Each finger of a robot hand turns on a fixed piece at its root. Design that piece, for 8,000 a year. Positions are from the knuckle axis: y toward the back of the hand, z toward the fingertip.
- The knuckle pin, with a 2.48 mm shank, is at (0, 0). The finger's cheeks are 12 mm apart inside.
- An 8.4 mm wide crank turns on the same pin, between them, through 85°. Its hub has a radius of 2.6 mm, and at the fist a notch in it clears 3.4 mm round the coupler's pin.
- A coupler, 2.28 mm thick with an eye of 2.2 mm radius, pivots on a 2.48 mm pin at (-5.4, -1.7) and pushes with up to 90 N.
- Below is a post with an open fork, 7.8 mm between cheeks and 11.8 mm over them. Its top face is at z -5.3, from y -3.3 to 3.9. A 2.47 mm cross pin at (0.2, -8.2) holds this piece down, and a screw in the pin's end draws the fork shut.
- The knuckle pin takes up to 150 N, at the fist.
- The finger must not rock on the post, and must come off with hand tools.

Two things turn inside one another here, so the width is shared out from the finger's 12 mm. The bracket is 11.8 mm wide, and its fork for the crank 8.6 mm, each with 0.1 mm of play a side. That leaves cheeks of 1.6 mm. One bore has a chamfer that leaves 1.3 mm, where half the load presses with 75 / (1.3 × 2.5) = 23 MPa. The corners at the fork's floor have a radius of 1.2 mm, so they begin level with the bottom of the crank's hub, at z -2.6, and leave it its 0.1 mm. Corners of 1.6 mm would leave the hub's edge only 0.05 mm a side, and it could rub there.

I mill it from 7075-T6, for these thin cheeks, and hard anodise it because the pin turns in them. At the coupler's anchor, the cheek beyond a 3.2 mm slot is 4.3 mm thick, enough for a pin's pilot and M1.6 thread.

A broad flat seat stands on the post. Two ears, 1.1 mm thick, reach down into its fork with 0.05 mm of play a side, so the fork can be drawn shut on them and stop the rocking. The bores and the seat are cut in one set-up, because their distance decides whether the pin holds the seat down.

CAD program (FreeCAD, mm):

```python
"""Knuckle bracket."""

import math
import FreeCAD as App
import Part
from FreeCAD import Vector

BORE = 2.5
PIN_THREAD = 1.6
PILOT_BORE = 2.4
PILOT_DEEP = 0.5
RUN_OUT_D = 1.65
RUN_OUT = 0.8
THREAD_L = 2.4
THREAD_START = PILOT_DEEP + RUN_OUT
FAR_CHEEK = THREAD_START + THREAD_L
HEAD_H = 0.8
HEAD_SEAT = 3.8
SIDE_PLAY = 0.1  # each side of a tongue in its fork
LEAD_IN = 0.3
ANCHOR = Vector(0, -5.4, -1.7)
SEGMENT_IN = 6
CRANK_HALF = 4.2
BRACKET_HALF, BRACKET_IN, SEAT_Z = SEGMENT_IN - SIDE_PLAY, CRANK_HALF + SIDE_PLAY, -5.3
BRACKET_SEAT = BRACKET_HALF - HEAD_H
ANCHOR_IN, ANCHOR_END, ANCHOR_TOP, CRANK_FLOOR = 1.6, -3.6, 0.3, -3.8  # the cheeks are thicker at the anchor pin, up to this y and z
POST_PIN = Vector(0, 0.2, -8.2)
POST_IN = 3.9
EAR_R, EAR_T, EAR_PLAY = 2.4, 1.1, 0.05  # the bracket's two ears on that pin
POST_FACE = -3.3
POST_BACK = 3.9
ORIGIN = Vector(0, 0, 0)


def turned(point, angle):
    return App.Rotation(Vector(1, 0, 0), angle).multVec(point)


def plate(face, x0, x1):
    """A profile in y and z, extruded from x0 to x1."""
    return face.translated(Vector(x0, 0, 0)).extrude(Vector(x1 - x0, 0, 0))


def outline(*corners):
    """A polygon."""
    return Part.Face(Part.makePolygon([*corners, corners[0]]))


def lever(a, radius_a, b, radius_b):
    """Two round ends and the web between them."""
    angle = math.degrees(math.acos((radius_a - radius_b) / (b - a).Length))
    along = (b - a).normalize()
    left, right = (turned(along, s * angle) for s in (1, -1))
    a_right, b_right = a + right * radius_a, b + right * radius_b
    a_left, b_left = a + left * radius_a, b + left * radius_b
    return Part.Face(Part.Wire([
        Part.LineSegment(a_right, b_right).toShape(),
        Part.Arc(b_right, b + along * radius_b, b_left).toShape(),
        Part.LineSegment(b_left, a_left).toShape(),
        Part.Arc(a_left, a - along * radius_a, a_right).toShape(),
    ]))


def span(x, y, z):
    """A box from, to on each axis; one number stands for plus and minus."""
    x, y, z = (sorted(v) if isinstance(v, tuple) else (-v, v) for v in (x, y, z))
    return Part.makeBox(x[1] - x[0], y[1] - y[0], z[1] - z[0], Vector(x[0], y[0], z[0]))


def across(point, d, x0=-10, x1=10):
    return Part.makeCylinder(d / 2, abs(x1 - x0), Vector(min(x0, x1), point.y, point.z), Vector(1, 0, 0))


def pin_bores(*points):
    """Reamed through a tongue."""
    return [across(point, BORE) for point in points]


def pin_seats(shoulder, *points, bore=BORE):
    """Reamed through a fork's near cheek; bored for the pilot and tapped in its far cheek, which begins at x = shoulder."""
    far = math.copysign(1, shoulder)
    steps = [(PILOT_BORE, PILOT_DEEP), (RUN_OUT_D, THREAD_START), (PIN_THREAD, FAR_CHEEK + 1)]
    return [across(point, d, shoulder, end) for point in points for d, end in [(bore, -10 * far), *((d, shoulder + deep * far) for d, deep in steps)]]


def head_seats(x, *points):
    return [across(point, HEAD_SEAT, x, math.copysign(10, x)) for point in points]


def lead_in(d, start, way):
    return Part.makeCone(d / 2 + LEAD_IN, 0, d / 2 + LEAD_IN, start, way)


def pin_lead_ins(x, *points, bore=BORE):
    """Chamfers in the face at x, by which a pin finds a tongue's bore."""
    return [lead_in(bore, Vector(x, point.y, point.z), Vector(-x, 0, 0)) for point in points]


body = plate(lever(ORIGIN, 2.8, ANCHOR, 2.5), -BRACKET_HALF, BRACKET_HALF)
foot = outline(
    ANCHOR + Vector(0, -1.8, -1.5),
    Vector(0, POST_FACE - 1.5, SEAT_Z),
    Vector(0, POST_BACK, SEAT_Z),
    Vector(0, 2.7, 0.55),
    ANCHOR,
)
bracket = body.fuse(plate(foot, -BRACKET_HALF, BRACKET_HALF)).removeSplitter()

# ears
ear = lever(POST_PIN, EAR_R, Vector(0, POST_PIN.y, SEAT_Z + 1), EAR_R)
for x in (POST_IN - EAR_PLAY - EAR_T, EAR_PLAY - POST_IN):
    bracket = bracket.fuse(plate(ear, x, x + EAR_T))
bracket = bracket.removeSplitter()

# fork for the crank, whose hub stays clear of the floor's corners
fork = span(BRACKET_IN, (ANCHOR_END, ANCHOR_END + 10), (CRANK_FLOOR, CRANK_FLOOR + 12))
fork = fork.makeFillet(1.2, [e for e in fork.Edges if e.BoundBox.YLength > 1])
bracket = bracket.cut(fork)
bracket = bracket.cut(span(BRACKET_IN, 10, (ANCHOR_TOP, 5)))
bracket = bracket.cut(span(ANCHOR_IN, (-10, -2.6), 10))  # slot for the coupler's eye

for hole in pin_bores(ORIGIN, POST_PIN) + pin_seats(-ANCHOR_IN, ANCHOR) + pin_lead_ins(BRACKET_HALF, ORIGIN):
    bracket = bracket.cut(hole)
for seat in head_seats(BRACKET_SEAT, ANCHOR):
    bracket = bracket.cut(seat)

result = bracket.removeSplitter()
Part.show(result)
```
